In a small fan motor this piece joins the shaft to the steel rotor cup and keeps the two square and centred. Take the front face of the cup's floor as zero, forward positive.
- Cup: floor 1.21 mm thick with an 8 mm hole. The joint must be permanent.
- Shaft: 3.99 mm, hardened steel, pressed in for good; its front end is at +3 mm and has a 0.3 mm chamfer.
- Preload spring: 5.2 mm outside, round the shaft. It stands on the front bearing at -6.5 mm and must be held at 4 mm length, where it gives 5.4 N.
- Bearing tube: 12 mm outside, 9.6 mm open at its end, which lies at -6 mm. If someone pushes the hub, the rotor may move 0.5 mm at most before it lands there.
- A closed cap in front leaves 17 mm across and 4.5 mm of height.
- 8,000 rpm. The motor's 33 mN·m goes straight from cup to impeller; the shaft takes only the bearings' friction.
- 100,000 a year.

Squareness depends on cutting the shoulder and the bore together, and centring on cutting the spigot with them, so the bush is turned from brass bar in one chucking. Brass also stakes well.

The body is 11 mm across, and its shoulder bears on the cup's floor from behind. The spigot starts at 7.96 mm to enter the hole. Staking swells it to fill the 8 mm and raises a lip 9.4 mm across and 0.8 mm thick in front, which clamps the floor.

The 3.96 mm bore grips the shaft with 0.03 mm of interference over 5.2 mm of length, up to the shaft's chamfer. It passes only the bearings' friction; even the motor's full torque would ask just 33 mN·m / 2 mm = 17 N at the surface.

A 5.8 mm pocket holds the spring with 0.3 mm all round, and its roof at -2.5 mm sets the 4 mm length. The rim round the pocket ends at -5.6 mm, so a push on the hub stops on the tube after 0.4 mm.

CAD program (CadQuery, mm):

```python
"""Hub bush. Its shoulder lies under the cup's floor; the lip is staked down from the spigot's skin.

z runs forward; the front face of the cup's floor, the brief's zero, lies at z = 30.5."""

from math import sqrt
import cadquery as cq

CUP_T = 1.21
CUP_Z1 = 30.5
SHAFT_Z1 = 33.5
BUSH_D, BUSH_BORE, SPIGOT_D, SPIGOT_PLAY, LIP_D, LIP_H = 11, 3.96, 8, 0.04, 9.4, 0.8  # staking swells the spigot in the cup and raises the lip
POCKET_D, POCKET_Z, END_STOP = 5.8, 28, 0.4  # the bush holds the spring; a push ends with its rim on the tube
TUBE_Z1 = 24.5


def turned(*points):
    """A solid of revolution through (radius, z) points."""
    return cq.Workplane("XZ").polyline(points).close().revolve(360, (0, 0, 0), (0, 1, 0))


staked = True

floor, lip, blank_d = CUP_Z1 - CUP_T, CUP_Z1 + LIP_H, SPIGOT_D - SPIGOT_PLAY
neck_d = sqrt((blank_d**2 * (SHAFT_Z1 - floor) - SPIGOT_D**2 * CUP_T - LIP_D**2 * LIP_H) / (SHAFT_Z1 - lip))
spigot = [(SPIGOT_D / 2, floor), (SPIGOT_D / 2, CUP_Z1), (LIP_D / 2, CUP_Z1), (LIP_D / 2, lip), (neck_d / 2, lip), (neck_d / 2, SHAFT_Z1)]

result = turned((BUSH_BORE / 2, SHAFT_Z1), (BUSH_BORE / 2, POCKET_Z), (POCKET_D / 2, POCKET_Z), (POCKET_D / 2, TUBE_Z1 + END_STOP),
                (BUSH_D / 2, TUBE_Z1 + END_STOP), (BUSH_D / 2, floor), *(spigot if staked else [(blank_d / 2, floor), (blank_d / 2, SHAFT_Z1)]))
```
